This part joins the shoulder housing of a robot arm to its elbow housing. Measure along its axis from the face of the shoulder's neck.

- **Shoulder neck, face at 0:** bore 122 mm, 11.5 deep, outside 132. Sixteen countersunk M4×12 screws point inward, 5.9 behind the face.
- **Elbow neck, face at 455.1, opening toward the shoulder:** bore 98 mm, 11.5 deep, outside 108. Eight such screws, also 5.9 behind the face.
- Each neck has a notch 3.1 wide for a 3 mm clocking pin, 5.5 behind its face. Both notches lie on the same side.
- A rubber band, nominally 1 mm thick, covers each neck and should end about flush.

Three 3.6 mm cables and one of 2 mm run through the middle. The forearm swings past 74 mm from the axis. Bending reaches 350 N m at the shoulder in normal work and 630 N m in an emergency stop. Indoor use, some dust. We need 200 a year.

The job is a stiff, light, hollow link with two different ends. I cast it in A356 in sand, round one core: the core gives a waisted hollow that a drawn tube can't have, and 200 a year doesn't justify a die.

The outside starts at 134 mm, the band's nominal size, narrows to about 92 and widens to 110 at the elbow. The wall is 4 mm. At the waist the section modulus is about 23,300 mm³, so even the full 630 N m gives 27 MPa.

The spigots are milled to 0.09 under the bores on the radius, which leaves room for retaining compound. In normal work the compound at the shoulder sees 350,000 / (π × 61² × 11) = 2.7 MPa. The spigots' bores are 107 and 83, so the walls are over 7 mm thick for the M4 threads and the screws' tips stay 0.3 short of the cables' space. The pin holes are reamed to 2.98 for a press fit.

The part in CadQuery (millimetres):

```python
"""Upper arm tube."""

import cadquery as cq

UPPER_LENGTH = 636.1
MILLED_PLAY = 0.09  # a milled spigot's clearance on the radius


def spaced(count, first=0):
    return [first + 360 * k / count for k in range(count)]


class Seam:
    def __init__(self, neck, spigot, width, band, screw, length, count):
        self.neck, self.spigot, self.width, self.band = neck, spigot, width, band
        self.screw, self.length, self.count = screw, length, count


UPPER_ROOT, UPPER_TIP = Seam(66, 61, 11, 1, 4, 12, 16), Seam(54, 49, 11, 1, 4, 12, 8)
SEAM_PIN_HOLE = 2.98  # of an undersize dowel reamer: the hole runs through, so the m6 pin is a press fit


def seam_bore(s):
    """Inside radius of the spigot, just past the screws' tips."""
    return s.neck - s.length - 0.5


def spigot_hole(s, d, z):
    """A drill of diameter d through the spigot's wall, along x."""
    start = seam_bore(s) - 1
    return cq.Workplane("YZ", origin=(start, 0, z)).circle(d / 2).extrude(s.spigot + 1 - start)


SHELL_WALL = 4
ROOT_FACE, HEAD_FACE = 93, 88


class Link:
    def __init__(self, root, tip, length, waist):
        self.root, self.tip, self.length, self.waist = root, tip, length, waist


UPPER_TUBE = Link(UPPER_ROOT, UPPER_TIP, UPPER_LENGTH - ROOT_FACE - HEAD_FACE, [(50, 58.5), (110, 52), (200, 46.5), (290, 46), (380, 48.5)])


def waist_of(link, wall=0):
    ends = [(0, link.root.neck + link.root.band), (link.length, link.tip.neck + link.tip.band)]
    return cq.Edge.makeSpline([cq.Vector(r - wall, 0, z) for z, r in (ends[0], *link.waist, ends[1])])


def link_body(link, curve, root_r, tip_r, past=0):
    """A solid of revolution: the curve, and a spigot at each end."""
    low, high = -link.root.width - past, link.length + link.tip.width + past
    a, b = curve.startPoint(), curve.endPoint()
    corners = [(tip_r, (2 * link.length + b.z) / 3), (tip_r, high), (0, high), (0, low), (root_r, low), (root_r, a.z / 3)]
    sides = cq.Wire.makePolygon([b, *[cq.Vector(r, 0, z) for r, z in corners], a])
    profile = cq.Wire.assembleEdges([curve, *sides.Edges()])
    return cq.Workplane("XZ").add(profile).toPending().revolve(360, (0, 0), (0, 1))


def link_skin(link, stock=-MILLED_PLAY, past=0):
    return link_body(link, waist_of(link), link.root.spigot + stock, link.tip.spigot + stock, past)


def link_room(link, past=1):
    curve = waist_of(link, SHELL_WALL)
    curve = curve.trim(curve.paramAt(0.04), curve.paramAt(0.96))
    return link_body(link, curve, seam_bore(link.root), seam_bore(link.tip), past)


link = UPPER_TUBE

tube = link_skin(link).cut(link_room(link))

# each spigot's face, and the way it points
for seam, face, way in ((link.root, 0, -1), (link.tip, link.length, 1)):
    screw = spigot_hole(seam, seam.screw, face + way * (seam.width / 2 + 0.4))
    for angle in spaced(seam.count, 180 / seam.count):
        tube = tube.cut(screw.rotate((0, 0, 0), (0, 0, 1), angle))
    tube = tube.cut(spigot_hole(seam, SEAM_PIN_HOLE, face + way * seam.width / 2))

result = tube
```
